- Carries one side of a centrifuge's lid. Each machine has a left and a right one, 4,000 a year together.
- Heights are from the deck's top, sideways sizes from the machine's centreline.
- Deck: 3 mm plastic with 6.2 mm holes at 42.25 and 55.75 mm. M3 x 6 screws with 0.8 mm washers come from below.
- Pin: steel, 4 x 22 mm, lying sideways at 8 mm height. It is pushed in from the centreline's side and must not show outside.
- Lid: two ears turn on the pin, each 5 mm thick, centred at 36.25 and 48.25 mm, with a 6 mm radius. Outside the outer ear a wave washer, 0.55 mm when fitted, presses with 40 N to brake the lid.
- The locked lid's gasket lifts both hinges with an estimated 20 N; a 100 N pull at the front edge presses them down with 8 N.
- Fully open, at 100°, the lid stands on the deck with heels on its inner ears, 9 to 12 mm behind the pin. A push at its edge, 230 mm from the pin and taken as 20 N, then lifts both hinges with about 380 N.
- Wiped with water and 70% ethanol.

The locked lid's forces are small. The largest comes when the open lid is pushed against its stop: about 190 N upward on each block. Even if the inner ear passes on all of it, the pin bends with less than 100 N/mm² and the blade's screw carries about 275 N, or 55 N/mm², so both hold. What counts is holding the pin square and fitting round two ears. Zinc die casting gives blade, post and locating spigots in one shot, and nickel plating protects them from cleaning. The block is the same front and back, so one casting, turned round, serves both sides.

A 6 mm blade stands between the two ears and a 9 mm post beyond the outer one. They hold the pin on both sides of that ear. The 6 mm gap between them takes the 5 mm ear and the washer, and a 1.5 mm bridge joins them along the deck.

The pin's hole is reamed to 3.98 mm for a press fit. It runs through the blade and ends blind in the post, 18 mm deep, so nothing shows outside. Pressed in about 17 mm, the pin stands out 5 mm for the inner ear.

Two spigots fit the deck's holes and stop the block turning. They are 2.7 mm long, so the washers clamp the 3 mm deck and not the spigots.

CAD program (build123d, mm):

```python
"""Hinge block. The deck's top is at z = STEP_Z, not at 0; x runs from the machine's centreline, and the pin's axis is at y = 0."""

from math import radians, tan
from build123d import *

STEP_Z = 172
HINGE_Z = 180
HINGE_PIN_D = 4
EAR_R = 6
BLADE_X, BLADE_T, POST_X, POST_W, POST_L, POST_TOP_Z = 42.25, 6, 55.75, 9, 12, 189
LOW = (Align.CENTER, Align.CENTER, Align.MIN)
CUT = Mode.SUBTRACT


def level(z):
    return Plane.XY.offset(z)


def profile(points):
    """The outline through (x, y) or (x, y, corner radius)."""
    with BuildSketch() as outline:
        Polygon(*[p[:2] for p in points], align=None)
        for x, y, radius in (p for p in points if len(p) == 3):
            fillet(outline.vertices().sort_by_distance((x, y, 0))[0], radius)
    return outline.sketch


def turned(points):
    """The profile (r, z) revolved about z."""
    with BuildPart() as body:
        with BuildSketch(Plane.XZ):
            add(profile(points))
        revolve(axis=Axis.Z)
    return body.part


def pegs(spots, d, z, height, draft=0.6):
    """Round bosses or core pins, d across at z, that widen over height (negative: downward)."""
    wide = d / 2 + abs(height) * tan(radians(draft))
    peg = turned([(0, z), (d / 2, z), (wide, z + height), (0, z + height)])
    return [Pos(x, y) * peg for x, y, *_ in spots]


HINGE_SPIGOT_Z, HINGE_THREAD, HINGE_PIN_SEAT, HINGE_SEAT_DEPTH = STEP_Z - 2.7, 6.5, HINGE_PIN_D - 0.02, 18
HINGE_SEAT = Pos(BLADE_X - BLADE_T / 2, 0, HINGE_Z) * Rot(0, 90, 0)  # the pin's hole runs through the blade and ends blind in the post


def hinge_casting():
    with BuildPart() as block:
        with BuildSketch(Plane.YZ.offset(BLADE_X)):
            with Locations((0, HINGE_Z)):
                Circle(EAR_R)
            Polygon((-EAR_R - 0.2, STEP_Z), (EAR_R + 0.2, STEP_Z), (EAR_R, HINGE_Z), (-EAR_R, HINGE_Z), align=None)
        extrude(amount=BLADE_T, both=True)
        with BuildSketch(level(STEP_Z)):
            with Locations((BLADE_X, 0)):
                Rectangle(BLADE_T, 20)
        extrude(amount=20, taper=1, mode=Mode.INTERSECT)
        with BuildSketch(level(STEP_Z)):
            with Locations((POST_X, 0)):
                RectangleRounded(POST_W, POST_L, 2)
        extrude(amount=POST_TOP_Z - STEP_Z, taper=0.8)
        fillet(block.edges().group_by(Axis.Z)[-1], 0.8)
        with Locations(((BLADE_X + POST_X) / 2, 0, STEP_Z)):
            Box(POST_X - BLADE_X, POST_L - 1, 1.5, align=LOW)
        add(pegs([(BLADE_X, 0), (POST_X, 0)], 5.8, HINGE_SPIGOT_Z, STEP_Z - HINGE_SPIGOT_Z, 1.5))
    return block.part


with BuildPart() as block:
    add(hinge_casting())
    r = HINGE_PIN_SEAT / 2
    add(HINGE_SEAT * turned([(0, 0), (r, 0), (r, HINGE_SEAT_DEPTH), (0, HINGE_SEAT_DEPTH + 0.6 * r)]), mode=CUT)
    with Locations((BLADE_X, 0, HINGE_SPIGOT_Z), (POST_X, 0, HINGE_SPIGOT_Z)):
        Cylinder(1.5, HINGE_THREAD, align=LOW, mode=CUT)
        Cylinder(1.25, HINGE_Z - HINGE_SPIGOT_Z, align=LOW, mode=CUT)

result = block.part
```
